- Job: one shaft for two places in a toy vehicle's wheel, as a spoke and as the drive shaft.
- Holes it fits: cross-shaped, 4.86 mm across with 1.86 mm arms. Two opposite lands close to 4.77 mm and should grip it.
- As a spoke, measured from the wheel's axis: inner hole from 4 to 11.9 mm, outer hole from 60.1 to 68 mm. Another shaft starts at 68 mm.
- As the drive shaft, measured from the floor of the gearbox socket: socket 0 to 7.9 mm, two hubs between 48 and 64 mm. It must not stand out beyond 64 mm.
- Torque: 0.14 N m working, 0.3 N m with the wheel held on alkaline cells, 0.4 N m at the electrical limit.
- Bending as a spoke: up to 133 N mm.
- Pushed in by a child's fingers, indoors.
- 280,000 a year.

Both places leave 64 mm, so I make the axle 63.8 mm long. The section follows the holes: 4.8 mm across with 1.8 mm arms. Both ends have a 0.5 mm lead-in.

Acetal suits it, since it slides into the lands and recovers. As a spoke it sees 133 × 2.4 / 16.8 = 19 MPa, which is modest. Torsion is harder. With a torsion constant of (4.8 + 3.0) × 1.8³ / 3 = 15 mm⁴, working torque gives 17 MPa. A held wheel on cells gives 36 MPa, about where acetal yields in shear, and the electrical limit gives 47 MPa. The holes allow no thicker section, so a long stall may leave a twist. That needs a test.

It is injection moulded lying in the parting plane, one arm in each plate and two halved between them, so it needs no side cores. Four impressions bring the tool down to 70,000 shots a year.

The part in OpenSCAD (millimetres):

```openscad
// Axle 8, along z about its middle, which lies 36 mm from the wheel's axis as a spoke, and 32 mm from the socket's floor as the drive shaft.

$fn = 96;

PITCH = 8;
PLAY = 0.1;  // each element is this much short of its room at each face
AXLE_D = 4.8;
AXLE_ARM = 1.8;

modules = 8;

length = modules * PITCH - 2 * PLAY;

// Section of the standard cross axle.
module cross_section() {
    intersection() {
        union() {
            square([AXLE_D + 1, AXLE_ARM], center = true);
            square([AXLE_ARM, AXLE_D + 1], center = true);
        }
        circle(d = AXLE_D);
    }
}

// Cross axle from z = 0 up, with a lead-in at both ends.
module axle(length) {
    r = AXLE_D / 2;
    lead = 0.5;
    intersection() {
        linear_extrude(length) cross_section();
        rotate_extrude()
            polygon([
                [0, 0],
                [r - lead, 0],
                [r + lead, 2 * lead],
                [r + lead, length - 2 * lead],
                [r - lead, length],
                [0, length]
            ]);
    }
}

translate([0, 0, -length / 2]) axle(length);
```
